Two neighbouring fuel tanks each rest one lug on this support, which stands on a deck and has to bridge a structural arm.

- Datum: the deck's top face, on the arm's centre line; y runs across the arm.
- Tank lugs: undersides at 266.3 mm height, y = ±71 mm, each held by an M6 x 20 screw from above through 7.94 mm of lug.
- Deck: M5 threads at y = ±152 mm, in line below the lugs.
- Arm: 150 mm wide and 12.7 mm high, with 5 mm screw heads on top at y = ±55 mm. It must not be touched.
- Tanks: spheres of 239 mm radius, set on after the support. Their centres are level with the lugs' undersides, at y = ±246.8 mm, and both lie 187.5 mm to the same side of the lugs' plane. The support must not touch them.
- Load: a full tank weighs 56 kg. At 8 g, 1.8 kN comes down on each lug.
- The deck screws must be reachable from above with the support in place.
- Three a year.

Everything to be joined lies in one upright plane, so a flat frame is enough: 6061-T6 plate, 12.7 mm thick, laser-cut and then drilled and tapped in a jig.

The frame is an arch. Its legs start 90 mm from the centre and lean inward, and at the arm's top edge they still clear it by about 10 mm. On their outer side they pass the tanks with 4 mm to spare. Each side has two bars some 13 mm wide. If one bar took the whole lug load, it would see 1,800 / (13 x 12.7) = 11 MPa.

Low feet, 12.7 mm high, reach out to 185 mm. Their M5 holes at 152 mm stand clear of the sloping legs, so a key gets straight down to the screws.

The head is 24 mm deep above the cut-outs. The M6 threads are 14 mm deep and their drillings 17 mm, which leaves 7 mm below. The plate's thickness leaves 3.3 mm on each side of an M6 thread.

The part in CadQuery (millimetres):

```python
"""Tank truss."""

import math
import cadquery as cq

RIM = 1790
DECK_T = 4.76
MID = RIM + 395
CORE_BOLT_R = 330
TRUSS_BOLT = 152
POST_HEAD = 24
TANK_AT = 285
TANK_Z = RIM + 670
GIRTH_T = 7.94
TANK_LUG_R = 257
LUG_SPREAD = 60 + math.degrees(math.acos((CORE_BOLT_R - TANK_AT / 2) / TANK_LUG_R))  # brings two lugs of each tank into the planes of the supports
TRUSS_T, TRUSS_H, TRUSS_BAR, TRUSS_HALF_W = 12.7, TANK_Z - GIRTH_T / 2 - MID - DECK_T, 14, (80, 90, 140, 185)  # head, arch, legs, feet
PITCH = {3: 0.5, 4: 0.7, 5: 0.8, 6: 1, 8: 1.25, 10: 1.5, 12: 1}  # M12 has a fine pitch
CLEAR = {3: 3.4, 4: 4.5, 5: 5.5, 6: 6.6, 8: 9, 10: 11}


def holes(body, y, z, d, depth):
    """A pair of holes at -y and y, drilled down from height z."""
    return (
        body.copyWorkplane(cq.Workplane("XY", origin=(0, 0, z)))
        .pushPoints([(0, -y), (0, y)])
        .hole(d, depth)
    )


def tapped(body, y, z, d, depth):
    """A blind thread, drilled three pitches deeper."""
    body = holes(body, y, z, d, depth)
    return holes(body, y, z, round(d - PITCH[d], 1), depth + 3 * PITCH[d])


(head, arch, leg, toe), top = TRUSS_HALF_W, TRUSS_H - POST_HEAD
lug_y = TANK_AT * math.sin(math.radians(60)) + TANK_LUG_R * math.sin(math.radians(60 - LUG_SPREAD))

pocket = (
    cq.Workplane("YZ")
    .polyline([(arch - 2, 40), (leg - 6 - TRUSS_BAR, 40), (head + 5 - TRUSS_BAR, top), (8, top)])
    .close()
    .extrude(TRUSS_T / 2, both=True)
    .edges("|X")
    .fillet(6)
)
part = (
    cq.Workplane("YZ")
    .polyline([(arch, 0), (toe, 0), (toe, TRUSS_T), (leg, TRUSS_T), (head, TRUSS_H), (0, TRUSS_H), (0, top - 20)])
    .close()
    .extrude(TRUSS_T / 2, both=True)
    .cut(pocket)
    .mirror("XZ", union=True)
)
part = holes(part, TRUSS_BOLT, TRUSS_T, CLEAR[5], TRUSS_T)
part = tapped(part, lug_y, TRUSS_H, 6, 14)

result = part
```
